A ten-pole motor rotor has two packs of forty steel sheets, 0.5 mm each, that leave the stamping die as finished packs. This is the last sheet of a pack, 400,000 a year. The sheet before it has five pegs, 1.21 mm across and 0.25 mm high, evenly spaced at a radius of 13.5 mm and midway between poles; nothing may grip the pack that follows in the die. The sheet is pressed on a 22.02 mm knurled shaft with a keyway 3 mm wide, whose floor lies 10.05 mm from the axis. Ten magnets with flat backs 9.6 mm wide are glued on, 16 mm from the axis. The second pack is fitted turned over, and its magnets must then stand 3° off those of the first. Rotor inertia should be low.

The sheet must close its pack and let go of the next. It is stamped from M400-50A in the same die as the others, but pierced with 1.2 mm holes where they have pegs. The last pegs press into these holes and end halfway through, so the pack's face stays flat.

Ten flats seat the magnets. Between them stand ribs 0.5 mm high that leave 0.05 mm on either side of each magnet, enough to place it and to hold some glue.

A key 2.96 mm wide grows from the bore and stops 0.15 mm above the keyway's floor. It lies 1.5° off a pole's middle. Turned over, the sheet has the same angle on the other side, so two packs of one shape differ by 3°.

A 2.5 mm hole under each pole takes out weight. It leaves 1.25 mm of steel both to the bore and to the magnet's flat.

The part in CadQuery (millimetres):

```python
"""Rotor end lamination."""

from math import cos, radians, sin
import cadquery as cq

SHEET_T = 0.5
SHEET_R = 0.25
LOCK_D = 1.2
POLES, SKEW = 10, 3
CORE_FLAT = 16
CORE_BORE = 22
CORE_RIB = 0.5
CORE_HOLE_R = 13.5
CORE_HOLE_D = 2.5
CORE_KEY_W = 3
CORE_KEY_PLAY = 0.04
CORE_KEY_R = 10.2
CORE_LOCKS = 5
MAGNET_W = 9.6


def turned(point, angle):
    """A point of the XY plane, turned about Z."""
    x, y, a = *point, radians(angle)
    return x * cos(a) - y * sin(a), x * sin(a) + y * cos(a)


def pattern(point, count=4, start=0):
    return [turned(point, start + k * 360 / count) for k in range(count)]


CORE_HOLES = pattern((CORE_HOLE_R, 0), POLES, SKEW / 2)
CORE_LOCKS_AT = pattern((CORE_HOLE_R, 0), CORE_LOCKS, SKEW / 2 + 180 / POLES)


def core_sheet():
    """Ten flats, with a low rib between each two magnets and a lightening hole under each.
    The key in the bore lies half the skew off a pole, so that the second pack, turned over, has the whole skew"""
    seat = MAGNET_W / 2 + 0.05
    flat = ((CORE_FLAT + CORE_RIB, -seat), (CORE_FLAT, -seat), (CORE_FLAT, seat), (CORE_FLAT + CORE_RIB, seat))
    outline = [turned(p, SKEW / 2 + k * 360 / POLES) for k in range(POLES) for p in flat]
    key = (
        cq.Workplane("XY")
        .box(CORE_KEY_W, CORE_KEY_W - CORE_KEY_PLAY, SHEET_T, centered=(False, True, False))
        .edges("|Z")
        .fillet(SHEET_R)
        .translate((CORE_KEY_R, 0, 0))
    )
    return (
        cq.Workplane("XY")
        .polyline(outline)
        .close()
        .extrude(SHEET_T)
        .faces(">Z")
        .workplane(origin=(0, 0, 0))
        .hole(CORE_BORE)
        .union(key)
        .pushPoints(CORE_HOLES)
        .hole(CORE_HOLE_D)
    )


locks = CORE_LOCKS_AT

lamination = (
    core_sheet()
    .faces(">Z")
    .workplane(origin=(0, 0, 0))
    .pushPoints(locks)
    .hole(LOCK_D)
)

result = lamination
```
